The base shell is the outer tube of a sealed, 35 mm camera head. It joins the tail cone to the carrier of the pan bearings and covers the pan drive. Heights count from its lower end, where the cone's shoulder seats.

- Cone: 32.5 mm spigot up to 2.5, with a 1 mm O-ring in a 31 mm groove at 0.6 to 1.9; then M32 x 0.5 up to 5.5.
- Carrier: M32 x 0.5 from 19.1 to 22.6; 32.5 mm spigot with the same O-ring and groove diameter at 24.0 to 25.3; a 33.3 mm flange, 0.7 thick, that seats at 25.9.
- A turret turns above 26.9.
- The shell goes on over drive parts that reach 15.6 mm from the axis.
- The cone and the turret are 35 mm across outside.
- A push on the head's nose bends the lower joint with 7.2 N m.
- Watertight, wet use; 200 a year.

The space between a 35 mm outside and drive parts 15.6 mm from the axis decides this part. M32 x 0.5 leaves a bore of about 31.5 mm at the thread crests, so the shell just slides over them.

I turn it from 6061-T6 tube and anodise it. At each end a smooth 32.6 mm land lies outboard of the thread. It squeezes the 1 mm O-ring to 0.8 mm, and neither ring has to cross a thread on its way in. The lower land opens with a 0.3 mm chamfer.

Between the threads the bore is relieved to 33 mm for 13 mm, which gives both threading tools a run-out and leaves a 1 mm wall. Bending there is about 6.7 N m / 883 mm³ = 8 MPa, so strength doesn't ask for more.

At the top a 33.4 mm counterbore, 0.7 mm deep, takes the carrier's flange. The shell ends at 26.6 mm, 0.3 mm under the turret.

The model, in build123d:

```python
"""Base shell, upright about z. Its lower end, from which the brief's heights count, lies at z = 21.5."""

import math
from build123d import *

BODY_R = 17.5
SHELL_FOOT, SHELL_TOP = 21.5, 48.1
SEAM_BREAK, LEAD_IN = 0.15, 0.3
SHELL_THREAD = 32
SHELL_LAND_D = 32.6
CONE_LAND = 24
CONE_TOP = 27
DECK_FLANGE_D, DECK_FLANGE, DECK_LAND, DECK_FOOT = 33.3, 47.4, 44.9, 40.6
SHELL_RELIEF = (SHELL_THREAD + 1, CONE_TOP + 0.3, DECK_FOOT - CONE_TOP - 0.6)
SHELL_OUT = [(BODY_R, SHELL_FOOT, SEAM_BREAK), (BODY_R, SHELL_TOP, SEAM_BREAK)]
SHELL_IN = [(SHELL_LAND_D / 2, SHELL_FOOT, LEAD_IN), (SHELL_LAND_D / 2, CONE_LAND + 0.2), (SHELL_THREAD / 2, CONE_LAND + 0.5), (SHELL_THREAD / 2, DECK_LAND - 0.5),
            (SHELL_LAND_D / 2, DECK_LAND - 0.2), (SHELL_LAND_D / 2, DECK_FLANGE, 0.15), (DECK_FLANGE_D / 2 + 0.05, DECK_FLANGE), (DECK_FLANGE_D / 2 + 0.05, SHELL_TOP, 0.1)]


def chamfered(points):
    """The corners of a closed outline, with those that name a chamfer cut off."""
    corners = []
    for before, corner, after in zip([points[-1], *points], points, [*points[1:], points[0]]):
        if len(corner) == 2 or not corner[2]:
            corners.append(corner[:2])
            continue
        for other in (before, after):
            share = corner[2] / math.dist(corner[:2], other[:2])
            corners.append(tuple(a + (b - a) * share for a, b in zip(corner[:2], other[:2])))
    return corners


def half_section(outer, inner):
    with BuildSketch(Plane.XZ) as section:
        Polygon(*chamfered([*outer, *inner[::-1]]), align=None)
    return section.sketch


def groove_section(grooves, inside=False):
    """Grooves (diameter, start, width) in a shaft, or in a bore."""
    with BuildSketch(Plane.XZ) as section:
        for d, start, width in grooves:
            with Locations((d / 2, start)):
                Rectangle(1.5, width, align=(Align.MAX if inside else Align.MIN, Align.MIN))
    return section.sketch


with BuildPart() as shell:
    revolve(half_section(SHELL_OUT, SHELL_IN), Axis.Z)
    revolve(groove_section([SHELL_RELIEF], inside=True), Axis.Z, mode=Mode.SUBTRACT)

result = shell.part
```
